This cover closes a moving steel carriage on a clean-room module. From the carriage's middle and the module's underside, six load pads, 16 x 12.5 mm, rise to z 74 at x 0 and ±37.5, y ±26.5 to ±39, from bars at z 70.5 with M3 threads at x ±18.75, y ±32.5; a sealing strip peaks at z 69.1 and leaves at both ends to run under clamps 50 mm wide, with screw heads to z 62.6, that the cover must clear, and two strip deflectors need seats at x ±58.5, z 64, with pegs of 3 and 3.6 mm at y ±16, 3.8 mm long and slit so that they spring inward. Grease nipples and sensor threads sit in the sides between x −5 and 11.5 at z 63.7, the fixed covers' top is at z 60, a housing stands 76 mm away at the end stop, which may give 6 mm, and 1,500 are needed yearly.

Customers' plates rest on the steel pads, so the cover bears no load and can be ABS. One moulding then makes the roof, skirts and deflector sockets.

The roof is at z 73, 1 mm below the pads, which come through windows with 0.2 to 0.4 mm of play. It is 2 mm thick and clears the strip by 1.9 mm. Short bosses rest on the bars under four countersunk screws.

At 134 mm long, it keeps 3 mm from the housing even with the stop fully pressed. The skirt ends at z 60.7, 0.7 mm above the fixed covers. Mouths 51 mm wide and up to z 63.2 pass the strip clamps and their screws, and a notch in each side leaves the nipple and sensor threads open. Walls have 1° of draft, and the sockets are 0.1 mm under their pegs.

The part in CadQuery (millimetres):

```python
"""Carriage cover."""

import math
import cadquery as cq

CLEAR = {3: 3.4, 4: 4.5}
SINK_D = 6.72
EDGE = 0.5  # by which the screw bosses' radius grows toward the roof
TOP_Z = 60
WING_Y = 39
BAR_Z = 70.5
PAD_Z = 74
PAD_L = 16
PAD_W = 12.5
PAD_PITCH = 37.5
PAD_Y = 32.5
BAR_Y = WING_Y - PAD_W
HOOD_SCREWS = [(sx * PAD_PITCH / 2, sy * PAD_Y) for sx in (-1, 1) for sy in (-1, 1)]
SHOE_X = (56, 61)
SHOE_Z = 64
PEG_X = sum(SHOE_X) / 2
PEG_Y = 16
PEG_TIGHT = 0.1
PEGS = [(-PEG_Y, 3), (PEG_Y, 3.6)]  # place and diameter: unlike, so that a deflector goes in one way only
HOOD_L, HOOD_W, HOOD_Z0, HOOD_Z, HOOD_WALL, HOOD_SKIRT = 134, 82, 60.7, 73, 2, 1.5
HOOD_CREASE, HOOD_STEP, HOOD_END_W, HOOD_END_Z, HOOD_R, HOOD_EDGE_R = 47.5, 0.6, 70, 68.5, 3, 0.8  # the sloping ends begin a step below the top
PAD_PLAY, WING_PLAY = 0.4, 0.2  # to the pads' cast sides, and to their milled outer ones
MOUTH_W, MOUTH_Z, NOTCH_L, NOTCH_Z, NOTCH_R = 51, 63.2, 32, 67.5, 3  # the mouths pass over the strip clamps
HOOD_INNER_R, SOCKET_WALL, SOCKET_DEPTH, SOCKET_LEAD, BOSS_D = 0.5, 1.15, 4, 1.5, 8  # the lead-in leaves the roots of the pegs free
DRAFT = 1


def both(half):
    """A whole outline from its half at positive first coordinates."""
    return [*half, *((-a, b) for a, b in reversed(half))]


def outline(corners, rounded, radius):
    """A polygon as a sketch, with the selected corners rounded."""
    return cq.Sketch().polygon([*corners, corners[0]]).vertices(rounded).fillet(radius).reset()


def cones(points, z, r1, r2, height):
    """Upright cones that stand at height z."""
    cone = cq.Solid.makeCone(r1, r2, height)
    return cq.Workplane("XY", origin=(0, 0, z)).pushPoints(points).eachpoint(lambda loc: cone.moved(loc))


PADS = [(k * PAD_PITCH, s) for k in (-1, 0, 1) for s in (-1, 1)]


def hood_body(skirt=0, wall=0):
    """The cover's outer body, or the room inside its skirt and wall."""
    end, crease, top = HOOD_L / 2 - skirt, HOOD_CREASE - skirt / 6, HOOD_Z - wall
    quarter = [(crease, HOOD_W / 2 - skirt), (end, HOOD_END_W / 2 - 0.75 * skirt)]
    plan = outline(both([*((x, -y) for x, y in quarter), *quarter[::-1]]), ">X or <X", HOOD_R - skirt)
    drop = (HOOD_Z - HOOD_STEP - HOOD_END_Z) / (HOOD_L / 2 - HOOD_CREASE)
    roof = [(HOOD_L, TOP_Z - HOOD_L), (HOOD_L, top - HOOD_STEP - drop * (HOOD_L - HOOD_CREASE)), (HOOD_CREASE, top - HOOD_STEP)]
    edge = HOOD_INNER_R if wall else HOOD_EDGE_R
    middle = (
        cq.Workplane("XY", origin=(0, 0, HOOD_Z0))
        .rect(2 * crease, HOOD_W - 2 * skirt)
        .extrude(top - HOOD_Z0, taper=DRAFT)
        .edges(">Z and |X")
        .fillet(edge)
    )
    under_roof = cq.Workplane("XZ", origin=(0, HOOD_W, 0)).polyline(both(roof)).close().extrude(2 * HOOD_W)
    return (
        cq.Workplane("XY", origin=(0, 0, HOOD_Z0))
        .placeSketch(plan)
        .extrude(HOOD_Z - HOOD_Z0 + 1, taper=DRAFT)
        .intersect(under_roof)
        .faces()
        .filter(lambda f: f.normalAt().z > 0.5)
        .edges()
        .filter(lambda e: abs(e.Center().y) > 1 or abs(e.Center().x) > HOOD_CREASE + 1)
        .fillet(edge)
        .union(middle)
    )


def hood_openings():
    """The mouths for the strip, and the notches at the grease nipples."""
    lean = math.tan(math.radians(5))
    mouth = [(MOUTH_W / 2 + lean * (MOUTH_Z - TOP_Z), TOP_Z), (MOUTH_W / 2, MOUTH_Z)]
    notch = [(NOTCH_L / 2 + lean * (NOTCH_Z - TOP_Z), TOP_Z), (NOTCH_L / 2, NOTCH_Z)]
    mouths = (
        cq.Workplane("YZ", origin=(-HOOD_L / 2 - 2, 0, 0))
        .placeSketch(outline(both(mouth), ">Y", 1))
        .extrude(HOOD_L + 4)
    )
    notches = (
        cq.Workplane("XZ", origin=(0, HOOD_W / 2 + 2, 0))
        .placeSketch(outline(both(notch), ">Y", NOTCH_R))
        .extrude(HOOD_W + 4)
    )
    return mouths.union(notches)


ceiling = HOOD_Z - HOOD_WALL
cover = hood_body().cut(hood_body(HOOD_SKIRT, HOOD_WALL)).cut(hood_openings())
cover = cover.union(cones(HOOD_SCREWS, BAR_Z, BOSS_D / 2, BOSS_D / 2 + EDGE, ceiling - BAR_Z))

for y, d in PEGS:  # sockets of the deflectors
    places = [(e * PEG_X, e * y) for e in (-1, 1)]
    holes = (
        cq.Workplane("XY", origin=(0, 0, SHOE_Z))
        .pushPoints(places)
        .circle((d - PEG_TIGHT) / 2)
        .extrude(SOCKET_DEPTH)
    )
    cover = (
        cover.union(cones(places, SHOE_Z, d / 2 + SOCKET_WALL, d / 2 + SOCKET_WALL + 0.1, SOCKET_DEPTH + 1.2))
        .cut(holes)
        .cut(cones(places, SHOE_Z, d / 2 + 0.3, (d - PEG_TIGHT) / 2, SOCKET_LEAD))
    )

pads = (
    cq.Workplane("XY", origin=(0, 0, BAR_Z))
    .pushPoints([(x, s * (BAR_Y - PAD_PLAY + WING_Y + WING_PLAY) / 2) for x, s in PADS])
    .rect(PAD_L + 2 * PAD_PLAY, PAD_W + PAD_PLAY + WING_PLAY)
    .extrude(PAD_Z - BAR_Z)
)
cover = (
    cover.cut(pads)
    .copyWorkplane(cq.Workplane("XY", origin=(0, 0, HOOD_Z)))
    .pushPoints(HOOD_SCREWS)
    .cskHole(CLEAR[3], SINK_D, 90)
)

result = cover
```
